A turning shaft comes up through the drip tray of a slide stainer, with its bearings right below. This part keeps spilled stain and alcohol from running down the shaft.

Take the shaft's axis and the tray's top face as datum. The tray is 304 stainless sheet, 1.52 mm thick, with a 40.2 mm hole. The shaft is 31 mm across here and turns at up to 10 rpm. A rubber V-ring turns with it, and its lip needs a flat, still ring to run on, 7 mm above the tray, where the lip touches between 38 and 39.2 mm in diameter. The hub above starts at 13 mm.

A spill of half a litre spreads to about 1 mm deep. The joint to the tray must be tight for good. 200 a year.

The joint has to stay tight against alcohol, so I weld the collar to the tray and make it of the same 304 stainless. It is a simple ring, turned and parted from bar.

A spigot 40 mm across and 1.52 mm long drops into the tray's hole and ends flush underneath. Above it the body is 44 mm across, and the 2 mm shoulder rests on the sheet. That shoulder sets the height, so the top face comes out 7 mm above the tray without a jig. A 1 mm spill stays well below it.

The bore is 33 mm, which leaves 1 mm all round the turning shaft. The top face therefore runs from 33 to 44 mm in diameter. The lip, at 38 to 39.2 mm, has more than 2 mm of flat on either side and stays on it if the shaft and the hole are a little out of line.

The part in FreeCAD (millimetres):

```python
"""Deck collar, about the shaft's axis. The tray's top face is at z = 230, not at 0."""

import FreeCAD as App
import Part
from FreeCAD import Vector

SHEET = 1.52
DECK_Z = 230
UNDER_DECK = DECK_Z - SHEET
SHAFT_COLLAR = 31
HUB_Z = 243
COLLAR_PILOT, V_RING = 40, 6
COLLAR_TOP = HUB_Z - V_RING

bore, pilot = SHAFT_COLLAR / 2 + 1, COLLAR_PILOT / 2
collar = Part.makeCylinder(pilot, COLLAR_TOP - UNDER_DECK, Vector(0, 0, UNDER_DECK))
collar = collar.fuse(Part.makeCylinder(pilot + 2, COLLAR_TOP - DECK_Z, Vector(0, 0, DECK_Z)))
collar = collar.cut(Part.makeCylinder(bore, COLLAR_TOP - UNDER_DECK + 2, Vector(0, 0, UNDER_DECK - 1)))

result = collar.removeSplitter()
Part.show(result)
```
